A platform rises 0.13 mm on a piezo lift that must not feel side loads. This part holds the platform sideways and leaves it free to rise. Datum: centre of the part's lower face, z up.

Its middle is clamped between the lift's pad, 12 (x) x 22 mm, and the 22 mm square platform. Two M2.5 screws pass at x = ±3 and two Ø2 dowels at y = ±8.5. The lift's sloping arms, 22 mm wide in y, rise through z = 0 at x = ±9.7 and must stay free. User's M3 screws on a 16 mm square may come through the platform and must not reach those arms.

The fixed housing, of aluminium 7075, offers four lugs at z = 0, 4.5 mm wide, with M2 threads at (±15.5, ±21.25).

Side load is 5 N; 1.4 x 10⁸ cycles of 0.03 mm; -20 to 80 °C. Quantity: 300 a year.

Soft in z and stiff in its plane means a thin flat sheet. I use 0.8 mm 7075, the housing's own alloy, so a change of temperature does not strain the leaves. It is laser-cut and tumbled. It stays bare, because anodising would start fatigue cracks.

Four diagonal leaves, 4.5 mm wide and about 14 free, run from the hub to the lugs. Being diagonal, they resist side loads in both x and y by tension and compression. Raised 0.13 mm, each sees about 3 x 72,000 x 0.8 x 0.13 / 14² = 115 MPa as a plain beam, and more at the roots, which have 0.6 mm radii where they leave the hub.

The hub is 17 x 22 mm. That is wide enough to reach past the centres of the user's M3 holes and stop a long screw, and narrow enough to clear the lift's arms. Its dowel holes are 2.2 mm, so the dowels locate the platform through the plate without fighting it.

The part in build123d (millimetres):

```python
"""Guide plate."""

from build123d import *

SIDE, HEIGHT, MODULE_H = 60, 55, 16
CLEAR = {2: 2.4, 2.5: 2.9, 3: 3.4}
FLOOR = 3
Z_H = HEIGHT - 2 * MODULE_H
HOUSING_H, POST, POST_H = 13, 11, 5
LUG_X = 15.5
LUG_W = 4.5
LUG_Y = SIDE / 2 - POST + LUG_W / 2
Z_M = 2.5
PLATFORM_T = 4.2
CENTRE_PITCH = 6
LIFT_W = 22
LIFT_H = HOUSING_H + POST_H - FLOOR
DOWEL_PITCH = 17
DOWEL_CLEAR = 2.2
GUIDE_T, HUB_L, GUIDE_FORK_Y, GUIDE_R = Z_H - PLATFORM_T - FLOOR - LIFT_H, 17, 10, 0.6
GUIDE_M = 2


def quadrants(points):
    """The points of one quadrant, and their three mirror images, in order round the middle."""
    return [[(su * u, sv * v) for u, v in points[::su * sv]] for su, sv in ((1, 1), (-1, 1), (-1, -1), (1, -1))]


def lug_places():
    return GridLocations(2 * LUG_X, 2 * LUG_Y, 2, 2)


def dowel_places():
    return GridLocations(0, DOWEL_PITCH, 1, 2)


with BuildPart() as guide:
    with BuildSketch() as outline:
        for fork, lug in quadrants([(0, GUIDE_FORK_Y), (LUG_X, LUG_Y)]):
            SlotCenterPoint((Vector(fork) + Vector(lug)) / 2, lug, LUG_W)
        Rectangle(HUB_L, LIFT_W)
        fillet([v for v in outline.vertices() if abs(v.X) <= HUB_L / 2], GUIDE_R)
    extrude(amount=GUIDE_T)
    with lug_places():
        Hole(CLEAR[GUIDE_M] / 2)
    with GridLocations(CENTRE_PITCH, 0, 2, 1):
        Hole(CLEAR[Z_M] / 2)
    with dowel_places():
        Hole(DOWEL_CLEAR / 2)

result = guide.part
```
